A toy Tyrannosaurus has small two-fingered arms that a child can pose. This one goes on the left.

Measure outward from the body's mid-plane, on the shoulder axis:
- an ABS peg from 17.2 to 22.5 mm, 5.8 mm across with flats 4.2 apart. Arm and peg must turn as one.
- a foam washer, 6 to 12.4 mm in diameter, squeezed against the arm's inner face at 17.2. It holds the arm in any pose with up to 30 mN m.
- a round notch in the body's side, 20.4 mm across, in which the shoulder turns
- the body's flank, which reaches 22.6 at the shoulder and is narrower round it

The arm swings through about 280° until it meets the leg. Keep the claws within 55 mm of the axis. It must stay on under a 90 N pull, and is dropped and chewed. 300,000 a year.

Thin fingers that stick out are the first to break, so I choose PVC over a more brittle plastic. It also takes solvent cement, which joins it to the ABS peg. Because the arm is chewed, it must be a toy grade, free of the phthalate plasticisers that are restricted in toys. The arm is injection moulded in one piece with its muscle and elbow creases.

The shoulder is a round cap of 9.7 mm radius, which leaves 0.5 mm all round in the body's notch. Its inner face lies at 17.2 mm, where the foam presses. The arm proper comes no nearer to the mid-plane than 22.6 mm, so it passes the narrower flank round the shoulder.

A socket with two flats takes the peg with about 0.1 mm of play for cement. The flats carry the turning force, and the cement carries the pull.

Round the socket a ring-shaped hollow, from 9.4 to 14.4 mm in diameter, keeps the cap from being one thick lump that would sink as it cools. It also lies under the foam's rim, so the foam presses only out to 9.5 mm in diameter, on under half its area. Even if the 30 mN m was meant for the whole foam, about 11 mN m are left, and the arm's weight needs only about 1. The claws end about 51 mm from the axis.

The part in FreeCAD (millimetres):

```python
"""Left arm."""

import math
import FreeCAD as App
import Part
from FreeCAD import Vector

DRAFT = 1.0  # bosses and pegs
CEMENT = 0.1  # play of cemented pegs and slots
ARM_Y = 25.2
ARM = [(-8.8, -2, 8.8, -2, 6.7, 2.1), (-7.7, -7, 7.7, -7, 5.7, 2.1), (-5.5, -12, 5.3, -12, 4.5, 2.1), (-6.4, -16, 6, -16, 5.6, 2.2), (-5, -22.5, 5, -21.5, 3.5, 2.4), (-4.2, -28, 5.8, -23.4, 3.4, 2.6), (0.8, -32.3, 9.5, -27, 3.4, 2.6),
       (7, -34.6, 13.3, -30.3, 3.1, 2.6), (11.2, -38.3, 17, -33, 3.3, 2.6)]
ARM_FOLDS = [(-0.55, 1.3, [(-7, -7.5), (-4, -11), (-0.4, -13), (3.4, -11.4), (6.5, -8.5)]), (-0.4, 1.2, [(-1.2, 0.5), (-1.1, -7)]), (-0.4, 1.2, [(4.8, -0.5), (4.4, -4), (2.6, -8.5)]),  # the shoulder's muscle
             (-0.5, 1.3, [(-3, -23), (4, -23.3)])]  # elbow
ARM_HOLLOW = [(-2.4, -12.5, 2.2, -12.5, 1.8, 0), (-2.8, -16, 2.6, -16, 2.4, 0), (-2.2, -19.5, 2.2, -19.5, 1.4, 0)]
FINGERS = [[(9.5, -35.5, 14, -33, 2.3, 2.1), (12, -39.5, 16.4, -39, 2.4, 2.2), (11.4, -43.3, 15.6, -45, 2.3, 2.1), (9.4, -45.8, 12.6, -48.2, 1.8, 1.7)],
           [(13, -36.3, 15.8, -32.8, 2.2, 2), (16.6, -38.8, 20.6, -36, 2.4, 2.2), (17.3, -41, 22.2, -41, 2.3, 2.1), (16.5, -43.4, 20.4, -45, 1.9, 1.8)]]
SHOULDER_R, SHOULDER_SPAN = 9.7, (17.2, 31)
JOURNAL, KEY_FLATS = 6, 4.2


def running(lengths):
    """The running total of the lengths, from 0."""
    run = [0]
    for length in lengths:
        run.append(run[-1] + length)
    return run


def span_at(run, s):
    """Index of the span of run that holds s."""
    return min(sum(r <= s for r in run), len(run) - 1) - 1


def eased(rows, step):
    """Sections at even steps, on curves that pass through the given ones and never overshoot them."""
    gaps = [sum(math.dist(a[k:k + 3], b[k:k + 3]) for k in (0, 3, 6)) / 3 for a, b in zip(rows, rows[1:])]
    rates = [[(v - u) / h for u, v in zip(a, b)] for a, b, h in zip(rows, rows[1:], gaps)]
    slopes = [rates[0], *([2 * p * q / (p + q) if p * q > 0 else 0 for p, q in zip(a, b)] for a, b in zip(rates, rates[1:])), rates[-1]]
    run = running(gaps)
    count, out = 6 * max(round(run[-1] / step / 6), 2) + 1, []
    for i in range(count + 1):
        s = i * run[-1] / count
        k = span_at(run, s)
        t, h = (s - run[k]) / gaps[k], gaps[k]
        out.append([(1 + 2 * t) * (1 - t) ** 2 * a + t * (1 - t) ** 2 * h * p + t * t * (3 - 2 * t) * b + t * t * (t - 1) * h * q
                    for a, b, p, q in zip(rows[k], rows[k + 1], slopes[k], slopes[k + 1])])
    return out


def corners(row):
    a, b, crown = (Vector(*row[k:k + 3]) for k in (0, 3, 6))
    return a, b, crown, (a + b) * 0.5


def closed(rows, depth):
    """The sections with a dome of that depth after the last one."""
    *points, middle = corners(rows[-1])
    ahead = (points[1] - points[0]).cross(points[2] - middle)
    ahead.normalize()
    ahead = ahead * math.copysign(1, ahead.dot(middle - corners(rows[-2])[3]))
    steps = [(f, depth * math.sqrt(1 - f * f)) for f in (0.85, 0.68, 0.5, 0.3, 0.12)]
    return rows + [(*(v for p in points for v in tuple(middle + (p - middle) * f + ahead * d)), rows[-1][9], rows[-1][10] * f) for f, d in steps]


def arch(half, high, n, lean, count):
    """Evenly spaced (across, up) from an edge to the crown. n: 2 is an ellipse, 6 nearly square; the side leans in by the draft."""
    draft = min(math.tan(math.radians(lean)) * high, 0.5 * half)
    turns = [k * math.pi / 160 for k in range(81)]
    fine = [((half - draft * math.sin(t) ** (2 / n)) * max(math.cos(t), 0) ** (2 / n), high * math.sin(t) ** (2 / n)) for t in turns]
    run = running(math.dist(a, b) for a, b in zip(fine, fine[1:]))
    out = []
    for k in range(count + 1):
        s = run[-1] * k / count
        i = span_at(run, s)
        out.append(tuple(a + (b - a) * (s - run[i]) / (run[i + 1] - run[i]) for a, b in zip(fine[i], fine[i + 1])))
    return out


def rounded(strokes):
    """The strokes with their corners rounded off."""
    for _ in range(2):
        strokes = [(height, radius, [line[0], *(tuple(u + (v - u) * t for u, v in zip(a, b)) for a, b in zip(line, line[1:]) for t in (0.25, 0.75)), line[-1]] if len(line) > 2 else line)
                   for height, radius, line in strokes]
    return [(height, radius, line, min(line)[0] - radius, max(line)[0] + radius) for height, radius, line in strokes]


def raised(strokes, p, q):
    """How far the strokes lift the skin at that place."""
    total = 0
    for height, radius, line, start, end in strokes:
        if start < p < end:
            near = radius
            for (a, b), (c, d) in zip(line, line[1:]):
                t = min(max(((p - a) * (c - a) + (q - b) * (d - b)) / ((c - a) ** 2 + (d - b) ** 2), 0), 1)
                near = min(near, math.hypot(p - a - t * (c - a), q - b - t * (d - b)))
            total += height * (1 - (near / radius) ** 2) ** 1.3
    return total


def sculpted(row, hand, lean, count, folds):
    """One side of a section, from the edge to the crown, with its relief. The skin under each lump is filled out to the draft."""
    a, b, crown, middle = corners(row)
    across, up = (b - a).normalize() * hand, (crown - middle).normalize()
    plain, out = arch((b - a).Length / 2, (crown - middle).Length, row[9], lean, count), []
    for k, (u, v) in enumerate(plain):
        (u0, v0), (u1, v1) = plain[max(k - 1, 0)], plain[k + 1] if k < count else (-plain[-2][0], plain[-2][1])
        length = math.hypot(u1 - u0, v1 - v0)
        nu, nv = (v1 - v0) / length, (u0 - u1) / length
        place = middle + across * u + up * v
        swell = raised(folds, place.x, place.z) * min(k / (0.15 * count), 1)
        out.append((u + swell * nu, v + swell * nv))
    for k in range(count - 1, -1, -1):
        out[k] = (max(out[k][0], out[k + 1][0] + 0.035 * abs(out[k + 1][1] - out[k][1]) + 0.002), out[k][1])
    return out


def skin(rows, domes, past=0, step=2.5, count=10, lean=3, folds=()):
    """A smooth solid through the sections. domes: depths that close its two ends; past: how far its sides run on beyond
    their edges; folds: strokes seen from the side."""
    for depth in domes:
        rows = closed(rows[::-1], depth)
    wires, folds = [], rounded(folds)
    for row in eased(rows, step):
        a, b, crown, middle = corners(row)
        across, up = (b - a).normalize(), (crown - middle).normalize()
        near, far = (sculpted(row, hand, lean, count, folds) for hand in (-1, 1))
        skirt = [(0.035 * past * k / 3, -past * k / 3) for k in (3, 2, 1)] if past else []
        near, far = ([(side[0][0] + du, v) for du, v in skirt] + side for side in (near, far))
        outlines = [[(-u, v) for u, v in near] + far[-2::-1]]
        if row[10]:
            near, far = (arch(side[0][0], row[10], row[9], lean, count) for side in (near, far))
            outlines.append([(u, -v) for u, v in far] + [(-u, -v) for u, v in near[-2::-1]])
        edges = []
        for outline in outlines:
            poles = [middle + across * u + up * v for u, v in outline]
            curve = Part.BSplineCurve()
            curve.buildFromPolesMultsKnots(poles, [4] + [1] * (len(poles) - 4) + [4], [float(k) for k in range(len(poles) - 2)], False, 3)
            edges.append(curve.toShape())
        if not row[10]:
            edges.append(Part.LineSegment(poles[-1], poles[0]).toShape())
        wires.append(Part.Wire(edges))
    return Part.makeLoft(wires, True, False, False, 8)


def arm_rows(rows):
    return [(ax, -ARM_Y, az, bx, -ARM_Y, bz, (ax + bx) / 2, -ARM_Y - out, (az + bz) / 2, 2, inner) for ax, az, bx, bz, out, inner in rows]


def cross(root, tip, d, draft=DRAFT):
    """A round boss, peg or core pin along y, d across at its tip."""
    high = abs(tip - root)
    return Part.makeCone(d / 2 + high * math.tan(math.radians(draft)), d / 2, high, Vector(0, root, 0), Vector(0, math.copysign(1, tip - root), 0))


def key(root, tip, play=0, draft=0.5):
    """The spigot with two flats that carries an arm, along y; its tip is at the lower y."""
    half = (KEY_FLATS + play) / 2
    grow = (root - tip) * math.tan(math.radians(draft))
    flats = Part.makeWedge(-5, tip, -half, -half - grow, -5 - grow, 5, root, half, half + grow, 5 + grow)
    return cross(root, tip, JOURNAL - 0.2 + play, draft).common(flats)


def make_right_arm():
    inner, outer = SHOULDER_SPAN
    rim = Vector(SHOULDER_R, 0.4 - ARM_Y, 0)
    side = Part.makePolygon([Vector(0, -outer, 0), Vector(0, -inner, 0), Vector(SHOULDER_R - 0.4, -inner, 0), rim])
    crown = Part.BezierCurve()
    crown.setPoles([rim, Vector(SHOULDER_R - 0.1, -ARM_Y - 3, 0), Vector(SHOULDER_R / 2, -outer, 0), Vector(0, -outer, 0)])
    profile = Part.Face(Part.Wire(side.Edges + [crown.toShape()]))
    arm = profile.revolve(Vector(0, 0, 0), Vector(0, 1, 0), 360)
    arm = arm.fuse(skin(arm_rows(ARM), (10, 3), step=0.7, count=14, folds=ARM_FOLDS))
    for finger in FINGERS:
        arm = arm.fuse(skin(arm_rows(finger), (2, 3), step=0.8, count=8))
    arm = arm.removeSplitter()
    arm = arm.cut(skin(arm_rows(ARM_HOLLOW), (2, 2), 4, 0.8, 6))
    arm = arm.cut(cross(-16, -26.5, 14.4).cut(cross(-27, -15, 9.4)))
    return arm.cut(key(-16, -27, CEMENT - 0.08))


result = make_right_arm().mirror(Vector(0, 0, 0), Vector(0, 1, 0))
Part.show(result)
```
